The back and crown of a life-size robot head, put on last and taken off to reach servos and a circuit board. Datum is the head's centre; x forward, z up.

- Three seats at z = 62: two on the face shell, at x = 56 and 77 mm to each side, for 3.5 mm tapping screws; one in the middle at x = -22, for an M4 screw.
- The face shell ends at z = 62 on top and at about x = 12 to 18 down the sides. It reaches 108 mm to each side, and in the middle, at x = 40, a screw head stands 2.2 mm above its top. 
- Round ears of 120 mm diameter sit at x = -14, z = -6, on flats 112 mm to each side. Their 3.5 mm screws come from inside, 26 mm above and below the ear's centre.
- Works inside reach 80 mm back and 70 mm to each side.
- The neck needs an open underside.
- Painted white, ten a year.

The head is seen from close up, so the skull is one smooth shell without a seam over the crown. It is sintered in PA12 with a 3 mm wall, then filled and painted, since ten a year would never repay a mould.

It is open in front and below z = -134, which lets it slide on from behind over the works. The brim lies at z = 63, 1 mm above the face. The face's screw head stands 1.2 mm higher than that, so the skull is held 3 mm up on its way and set down at the end.

Its three screws are reached from above. Under each, a 12 mm post runs down from the crown, with an 8 mm well for head and driver and a 4 mm floor. The price is three small holes in the crown.

At its widest the skull is 119 mm to each side. It narrows away from there, so the ears' flats at 112 mm are sunk into it along the top, with 0.3 mm round the ear, and stand out as pads elsewhere. At the ear screws the wall is 3 mm, with 3.8 mm holes.

The part in CadQuery (millimetres):

```python
"""Skull."""

import math
import cadquery as cq

WALL = 3
SKULL_ROWS = [(-140, -86, 68, 70, 2), (-90, -104, 85, 90, 2), (-45, -122, 110, 110, 2.1), (0, -132, 130, 119, 2.15), (40, -130, 132, 119, 2.15),
              (68, -120, 121, 110, 2.15), (100, -95, 92, 86, 2.1), (122, -58, 52, 51, 2), (132, -26, 20, 22, 2), (134, -9, 3, 6, 2)]
BRIM, FACE_TOP, NAPE = 63, 62, -134
EAR_AT = (-14, -6)
EAR_R = 60
EAR_Y = 112
EAR_SCREWS = (-26, 26)
SKULL_SCREWS = [(56, y) for y in (-77, 77)]
CLEAR = {1.6: 1.8, 2: 2.4, 2.5: 2.9, 3: 3.4, 4: 4.5, 5: 5.5, 6: 6.6, 8: 9, 10: 11}


def sin(a):
    return math.sin(math.radians(a))


def cos(a):
    return math.cos(math.radians(a))


def upright(d, places, level, length):
    """Rods up from a level, at places (x, y)."""
    return cq.Workplane("XY", origin=(0, 0, level)).pushPoints(places).circle(d / 2).extrude(length)


def sideways(d, places, level, length):
    """Rods along Y from a level, at places (x, z); a negative length runs towards -Y."""
    return cq.Workplane("XZ", origin=(0, level, 0)).pushPoints(places).circle(d / 2).extrude(-length)


def even(rows, count):
    """Rows at even steps, on curves that never overshoot the given ones."""
    steps = [math.hypot(b[0] - a[0], max(abs(v - u) for u, v in zip(a[1:4], b[1:4]))) for a, b in zip(rows, rows[1:])]
    rates = [[(v - u) / h for u, v in zip(a, b)] for a, b, h in zip(rows, rows[1:], steps)]
    slopes = [rates[0], *([2 * p * q / (p + q) if p * q > 0 else 0 for p, q in zip(a, b)] for a, b in zip(rates, rates[1:])), rates[-1]]
    out = []
    for i in range(count):
        s, k = i * sum(steps) / (count - 1), 0
        while k < len(steps) - 1 and s > steps[k]:
            s, k = s - steps[k], k + 1
        t, h = s / steps[k], steps[k]
        out.append([(1 + 2 * t) * (1 - t) ** 2 * a + t * (1 - t) ** 2 * h * p + t * t * (3 - 2 * t) * b + t * t * (t - 1) * h * q
                    for a, b, p, q in zip(rows[k], rows[k + 1], slopes[k], slopes[k + 1])])
    return out


def body(rows, wall=0, count=13, seam=180):
    """A smooth solid along Z through rows (along, back, front, half width, fullness); with a wall, the room inside it."""
    rows, sections = even(rows, count), []
    for k, (s, back, front, half, n) in enumerate(rows):
        a, b = rows[max(k - 1, 0)], rows[min(k + 1, count - 1)]
        run, rise = b[0] - a[0], ((b[2] - b[1]) - (a[2] - a[1])) / 4 + (b[3] - a[3]) / 2
        inward, onward = wall * run / math.hypot(run, rise), wall * rise / math.hypot(run, rise)
        places = []
        for i in range(16):
            c, d = cos(seam + 22.5 * i), sin(seam + 22.5 * i)
            reach = (abs(c) ** n + abs(d) ** n) ** (-1 / n)
            u, v = (back + front) / 2 + ((front - back) / 2 - inward) * c * reach, (half - inward) * d * reach
            places.append(cq.Vector(u, v, s + onward))
        edge = cq.Edge.makeSpline(places, periodic=True, parameters=[float(i) for i in range(17)])
        sections.append(cq.Wire.assembleEdges([edge]))
    return cq.Workplane(obj=cq.Solid.makeLoft(sections))


HEAD_BAR = 10
CROWN_BARS = [(40, FACE_TOP - 4 - HEAD_BAR / 2), (-22, FACE_TOP - 4 - HEAD_BAR / 2)]

ear_screws = [(EAR_AT[0], EAR_AT[1] + z) for z in EAR_SCREWS]
crown = (CROWN_BARS[1][0], 0)

# a corner's third number is its radius
opening = [(150, BRIM), (46, BRIM, 14), (22, 44, 14), (8, -60, 30), (12, -122, 10), (4, NAPE, 3), (-150, NAPE), (-150, -150), (150, -150)]
cutter = cq.Workplane("XZ").polyline([p[:2] for p in opening]).close().extrude(130, both=True)
for x, z, r in [p for p in opening if len(p) > 2]:
    cutter = cutter.edges("|Y").edges(cq.selectors.NearestToPointSelector((x, 0, z))).fillet(r)

room = body(SKULL_ROWS, WALL).cut(upright(12, SKULL_SCREWS + [crown], FACE_TOP, 80))
for side in (-1, 1):
    room = room.cut(sideways(2 * (EAR_R + WALL), [EAR_AT], side * (EAR_Y - WALL), side * 30))

piece = (
    body(SKULL_ROWS)
    .union(sideways(2 * EAR_R - 4, [EAR_AT], -EAR_Y - 1, 2 * EAR_Y + 2))  # pads under the ears
    .cut(room)
)
for side in (-1, 1):
    piece = piece.cut(sideways(2 * EAR_R + 0.6, [EAR_AT], side * EAR_Y, side * 30))
piece = piece.cut(cutter).union(upright(11, SKULL_SCREWS, FACE_TOP, 4))
for side in (-1, 1):
    piece = piece.cut(sideways(3.8, ear_screws, side * EAR_Y, -side * WALL))
piece = (
    piece
    .cut(upright(CLEAR[4], SKULL_SCREWS + [crown], FACE_TOP, 4))
    .cut(upright(8, SKULL_SCREWS + [crown], FACE_TOP + 4, 80))
)

result = cq.Workplane(obj=max(piece.solids().vals(), key=lambda s: s.Volume()))
```
